People stand on this piece, often in wet shoes, and it also ties a ladder's two stiles together.

- Each stile is a tube 25 mm thick with 1.5 mm walls. The outer faces are 340 mm apart, the inner faces 290 mm.
- Both walls of each stile have a square hole of 28.4 mm with 6.2 mm corner radii, all on one axis.
- Load: 1,470 N at mid-length, without yielding.
- The joint must stop the rung from turning and the stiles from moving in or out. The stiles are of heat-treated aluminium and must keep their strength.
- Tread depth: at least 20 mm, with grip.
- 330,000 a year.

At 330,000 a year, and with stiles that heat would soften, I avoid welding and form the joint from the rung itself. It is a sawn length of extruded 6063-T6 tube, 28 mm square with 6 mm corners and 1.6 mm walls.

Taken as simply supported over 290 mm, it sees 1,470 × 290 / 4 = 106,600 N mm. With a modulus of about 1,165 mm³ that is 91 MPa. Five grooves in each face, 0.4 mm deep, give grip and come free with the extrusion.

After insertion the ends are expanded to 28.4 mm, so they fill both walls of the stile; the square fit stops turning. A 30 mm bead bears on the edge of the inner wall's hole and a 31 mm flare on the stile's outer face, which locks it both ways. Bead and flare have larger corner radii than the tube, so they stand out along the flats and hardly stretch the corners.

The model, in FreeCAD:

```python
"""Rung. As set: expanded to fill both walls of each stile, swelled to a bead against the inner one, and flared over the outer."""

import FreeCAD as App
import Part
from FreeCAD import Vector

WIDTH = 340
STILE_W = 25
RUNG, RUNG_R, RUNG_WALL = 28, 6, 1.6  # EN 131 asks for a tread of 20 or more
RUNG_HOLE, RUNG_HOLE_R = RUNG + 0.4, RUNG_R + 0.2
GROOVES, GROOVE_PITCH, GROOVE_W, GROOVE_H = 5, 3.5, 1.4, 0.4  # on each face
FLARE, FLARE_R, FLARE_H = 31, 10, 1.5  # flare and bead stand out along the flats, and hardly stretch the corners
BEAD, BEAD_R, BEAD_H = 30, 8.5, 2

Z = Vector(0, 0, 1)


def rounded_square(size, r, z=0):
    h, c = size / 2, size / 2 - r
    side = Part.makeLine(Vector(h, -c, z), Vector(h, c, z))
    corner = Part.makeCircle(r, Vector(c, c, z), Z, 0, 90)
    edges = []
    for angle in (0, 90, 180, 270):
        edges += [side.rotated(Vector(), Z, angle), corner.rotated(Vector(), Z, angle)]
    return Part.Wire(edges)


def prism(wire, length):
    return Part.Face(wire).extrude(Z * length)


def rung_section(length):
    section = prism(rounded_square(RUNG, RUNG_R), length).cut(
        prism(rounded_square(RUNG - 2 * RUNG_WALL, RUNG_R - RUNG_WALL), length)
    )
    a = Vector(RUNG / 2, -GROOVE_W / 2, 0)
    b = Vector(RUNG / 2, GROOVE_W / 2, 0)
    c = Vector(RUNG / 2 - GROOVE_H, 0, 0)
    groove = prism(Part.makePolygon([a, b, c, a]), length)
    for angle in (0, 90, 180, 270):
        for i in range(GROOVES):
            y = (i - (GROOVES - 1) / 2) * GROOVE_PITCH
            section = section.cut(groove.translated(Vector(0, y, 0)).rotated(Vector(), Z, angle))
    return section


inner, outer = WIDTH / 2 - STILE_W, WIDTH / 2
rings = [(inner - 2 * BEAD_H, RUNG, RUNG_R), (inner - BEAD_H / 2, BEAD, BEAD_R), (inner, RUNG_HOLE, RUNG_HOLE_R), (outer, RUNG_HOLE, RUNG_HOLE_R)]


def ring_loft(wall):
    sections = [rounded_square(size - 2 * wall, r - wall, z) for z, size, r in rings]
    return Part.makeLoft(sections, True, True)  # solid, ruled


flare = prism(rounded_square(FLARE, FLARE_R, outer), FLARE_H).cut(
    prism(rounded_square(RUNG_HOLE - 2 * RUNG_WALL, RUNG_HOLE_R - RUNG_WALL, outer), FLARE_H)
)

end = ring_loft(0).cut(ring_loft(RUNG_WALL)).fuse(flare).removeSplitter()
middle = rung_section(2 * rings[0][0]).translated(Vector(0, 0, -rings[0][0]))

result = middle.multiFuse([end, end.mirror(Vector(), Z)])
Part.show(result)
```
